Two small oil bottles hang under lever valves on an air-conditioning service cart: one gives fresh oil, the other collects waste. The same part joins each bottle's cap to its valve. Heights are below the valve's shoulder.

- **Valve:** a male 1/4 SAE flare, 7/16-20, with its nose at 10 mm. A rubber gasket, 9.5 mm across and 0.8 mm thick when squeezed, seals under the nose.
- **Cap:** plastic, with its top at 13.8 mm and an M8 × 1 thread through 18 mm. A rubber washer, 0.8 mm when squeezed, lies on top.
- **Fresh oil only:** a suction hose of 5 mm bore and 7 mm outside hangs below the cap. It must not slip off.
- **Flow:** the waste bottle has vents of 50 mm² in all. The oil's way must be throttled to a fifteenth of that or less, so that no pressure builds up.
- **Load:** a full bottle, about 2 N.
- **Quantity:** 4,000 a year, two to a cart.

One turned piece does three jobs: flare socket, threaded nipple and hose barb. Brass C360 cuts cleanly, takes fine threads and withstands the oil.

The head is 14 mm across and 13 mm high. Its socket is 10.8 mm deep, which is the 10 mm flare plus the squeezed gasket. Below the head an M8 × 1 nipple runs through the cap, and the head's shoulder presses on the rubber washer. A 2 mm relief under the shoulder lets the thread screw fully home.

A web under the socket holds a 2 mm orifice. Its 3.1 mm² is a sixteenth of the vents' 50 mm². Below the web the bore widens to 3.2 mm, so only the orifice meters the oil.

The barb is 9 mm long and 5.6 mm across, and stretches the 5 mm hose by 0.6 mm. It is slimmer than the cap's thread, so the stem can be screwed in from above before the hose goes on. On the waste bottle the barb stays bare.

Barb and nipple are turned on the bar, the socket in a second chucking.

The model, in CadQuery:

```python
"""Bottle stem."""

import cadquery as cq

FLARE = (11.11, 1.27)
M8F = (8, 1)
FLARE_CORE = 9.9
RUN_OUT = 2
STEM_H = 13
STEM_D, STEM_THREAD, STEM_BORE, NIPPLE_L, NIPPLE_ROOT = 14, 8.8, 3.2, 18, 6.6
STEM_ORIFICE = 2
STEM_WEB = 2
SIPHON_BORE = 5
BARB_D = 5.6
BARB_L = 9
BARB_CONE = 3


def turned(points):
    """A body of revolution about z through corners (r, z)."""
    return cq.Workplane("XZ").polyline(points).close().revolve(360, (0, 0, 0), (0, 1, 0))


r, nipple, relief, end = STEM_D / 2, M8F[0] / 2, -STEM_H - RUN_OUT, -STEM_H - NIPPLE_L
tip, web = end - BARB_L, -STEM_THREAD - RUN_OUT - STEM_WEB
barb = [(SIPHON_BORE / 2, end), (SIPHON_BORE / 2, tip + BARB_CONE), (BARB_D / 2, tip + BARB_CONE), (SIPHON_BORE / 2 - 0.1, tip), (0, tip)]
stem = turned([(0, 0), (r, 0), (r, 0.5 - STEM_H), (r - 0.5, -STEM_H), (NIPPLE_ROOT / 2, -STEM_H), (NIPPLE_ROOT / 2, relief), (nipple, relief),
               (nipple, end + 0.7), (nipple - 0.7, end), *barb])
bore = turned([(0, tip), (STEM_BORE / 2, tip), (STEM_BORE / 2, web), (0, web + 0.3 * STEM_BORE)])
stem = (
    stem
    .faces(">Z").workplane(origin=(0, 0, 0)).hole(FLARE[0], STEM_THREAD)  # 1/4 SAE, 7/16-20 UNF
    .faces(">Z").workplane(origin=(0, 0, 0)).hole(FLARE_CORE, STEM_THREAD + RUN_OUT)
    .cut(bore)
    .faces(">Z").workplane(origin=(0, 0, 0)).hole(STEM_ORIFICE)
)

result = stem
```
